- Divides the two oil chambers of a small damper. The same piston serves in a prosthetic knee and in a prosthetic hip.
- Bore: 16.00 mm, nickel-plated aluminium in the knee, hard-anodised aluminium in the hip.
- Knee rod: 8 mm, with an M6 stud 6 mm long.
- Hip rod: 8 mm, with an M6 stud 14 mm long that goes right through the piston into a tail rod, which needs at least 5 mm of it.
- Coil springs up to 15.3 mm across push on the lower face.
- Pressure: 50 bar in the knee, 100 bar in the hip, from either side. Oil mustn't leak past.
- One of each in a set of legs: 4,000 a year.

At 100 bar the hip's piston carries 10 x 151 mm² = 1.5 kN. That is little for an M6 thread, so sealing and sliding decide the shape.

I turn it in phosphor bronze, which can touch a plated or anodised bore without seizing. The outside is 15.95 mm, so the gap is only 0.025 mm all round when centred, and 0.05 mm on one side when the piston lies against the other. At 100 bar that is too wide for a common O-ring of 70 Shore, so I use one of 90 Shore, which isn't squeezed into it. The ring's groove is 2 mm wide and 13.4 mm at its root. It squeezes a 1.5 mm cord by an eighth, enough to seal without dragging.

A height of 8 mm leaves a land of 3 mm on each side of the groove to guide the piston, and 6 mm of the hip's stud for the tail rod. The M6 thread runs right through, so one piece suits both rods. The stud goes in with threadlocker, which also keeps oil from creeping along the thread to the other chamber. Flat faces carry the springs, and 0.4 mm chamfers ease the way in.

CAD program (FreeCAD, mm):

```python
"""Damper piston."""

import FreeCAD as App
import Part
from FreeCAD import Vector

RUN = 0.05
SLIDING_DEPTH = 1.3
SEAL_W = 2


def seal_groove(r, root, z, width=SEAL_W):
    return [(r, z - width / 2), (root, z - width / 2), (root, z + width / 2), (r, z + width / 2)]


PISTON_H, BACK_UP_T = 8, 1
PISTON_GROOVE = {16: SEAL_W, 20: SEAL_W + 2 * BACK_UP_T}  # width by the bore; only a larger piston, for a 20 mm bore, has back-up rings beside its O-ring
PISTON_THREAD_D = 6


def piston(bore):
    r, inner = (bore - RUN) / 2, PISTON_THREAD_D / 2
    return [(inner, 0), (r - 0.4, 0), (r, 0.4), *seal_groove(r, bore / 2 - SLIDING_DEPTH, PISTON_H / 2, PISTON_GROOVE[bore]), (r, PISTON_H - 0.4), (r - 0.4, PISTON_H), (inner, PISTON_H)]


DAMPER_BORE = 16


def half_section(profile):
    points = [Vector(r, 0, z) for r, z in profile]
    return Part.Face(Part.makePolygon(points + points[:1]))


def turned(profile):
    return half_section(profile).revolve(Vector(0, 0, 0), Vector(0, 0, 1), 360)


result = turned(piston(DAMPER_BORE))
Part.show(result)
```
